A tool changer's gripper arm is carried by this shaft, which turns it with up to 215 N m and slides 115 mm toward the arm under 700 N. Measured from the arm end with the shaft home, the arm's clamp rings need 40 h6 up to 78 mm and an M12 thread in the end; a wiper, a rod seal and a 50 mm bush touch the shaft between 81 and 143 mm, a shift ring of 40 mm bore fills 273 to 307 mm with a 14 mm wide M40 x 1.5 nut behind it, and a hub with six 7 mm wide spline slots (28 mm inside, 34 mm outside) spans 357 to 437 mm. Coolant and chips reach the arm end, oil the rest, and the shop builds 300 a year.

Everything that touches the shaft must still find its surface after 115 mm of travel. Bush and seals need 81 to 258 mm, so the 49.96 mm land runs from 78 to 273 mm, where its shoulder also stops the shift ring. The hub needs splines from 357 to 552 mm; they run from 339 mm to the end at 668 mm.

The splines are 6.98 mm wide, so the flanks centre the shaft with 0.02 mm play. A 26.5 mm neck, 16 mm long, lets the spline cutter run out. It is the weakest section: 215 N m gives 59 MPa in torsion.

42CrMo4 bar is turned and splined, then nitrided, which hardens land and splines with little distortion, and ground.

CAD program (FreeCAD, mm):

```python
"""Arm shaft."""

from math import pi, sin, tan

import FreeCAD as App
import Part
from FreeCAD import Vector


def long(steps):
    """Turned pieces are lists of steps (diameter, length), from z = 0 up."""
    return sum(length for _, length in steps)


PITCH = {5: 0.8, 6: 1, 8: 1.25, 10: 1.5, 12: 1.75}
TAP_DEEP, DRILL_PAST = {5: 12, 6: 12, 8: 16, 10: 20, 12: 24}, 2  # the drill goes so many pitches deeper
SPLINE_LONG = 329
ARM_SHAFT = [(40, 78), (49.96, 195), (39.99, 50), (33.9, 345)]
RING_THREAD, SHAFT_EDGE = (40, 1.5, 18), 1.25  # diameter, pitch, length
SHAFT_NECKS = [(37.7, long(ARM_SHAFT[:3]) - RING_THREAD[2] - 2, 4), (26.5, long(ARM_SHAFT) - SPLINE_LONG - 8, 16)]
SPLINES = 6
SPLINE_W = 7
SPLINE_PLAY = 0.02
SPLINE_ROOT = 26.8


def outline(steps, edge):
    """Corners (r, z) of a stepped shaft, its outside edges chamfered."""
    z, corners = 0, []
    for k, (d, length) in enumerate(steps):
        before, after = [n not in range(len(steps)) or d - steps[n][0] > 2.4 * edge for n in (k - 1, k + 1)]
        corners += [(d / 2 - edge, z), (d / 2, z + edge)] if before else [(d / 2, z)]
        z += length
        corners += [(d / 2, z - edge), (d / 2 - edge, z)] if after else [(d / 2, z)]
    return corners


def turned(steps, edge):
    corners = [(0, 0)] + outline(steps, edge) + [(0, long(steps)), (0, 0)]
    half = Part.Face(Part.makePolygon([Vector(r, 0, z) for r, z in corners]))
    return half.revolve(Vector(0, 0, 0), Vector(0, 0, 1), 360)


def groove(root, z, width, outer=200):
    base = Vector(0, 0, z - width / 2)
    return Part.makeCylinder(outer / 2, width, base).cut(Part.makeCylinder(root / 2, width, base))


def tapped(d):
    """Thread and drill hole, up from z = 0."""
    depth = TAP_DEEP[d]
    return [
        Part.makeCylinder(d / 2, depth),
        Part.makeCylinder((d - PITCH[d]) / 2, depth + DRILL_PAST * PITCH[d]),
    ]


def spline_gap():
    """Corners of the space between two splines, about the x axis."""
    apex, slope = (SPLINE_W - SPLINE_PLAY) / 2 / sin(pi / SPLINES), tan(pi / SPLINES)
    return [(x, side * (x - apex) * slope) for x, side in ((SPLINE_ROOT / 2, -1), (18, -1), (18, 1), (SPLINE_ROOT / 2, 1))]


shaft = turned(ARM_SHAFT, SHAFT_EDGE)  # the first step takes the arm's 40 x 45 clamp rings
for neck in SHAFT_NECKS:
    shaft = shaft.cut(groove(*neck))

corners = [Vector(x, y, long(ARM_SHAFT) - SPLINE_LONG) for x, y in spline_gap()]
gap = Part.Face(Part.makePolygon(corners + corners[:1])).extrude(Vector(0, 0, SPLINE_LONG))
for k in range(SPLINES):
    shaft = shaft.cut(gap.rotated(Vector(0, 0, 0), Vector(0, 0, 1), 30 + k * 360 / SPLINES))

for hole in tapped(12):  # for the arm's safety cap
    shaft = shaft.cut(hole)

result = shaft.removeSplitter()
Part.show(result)
```
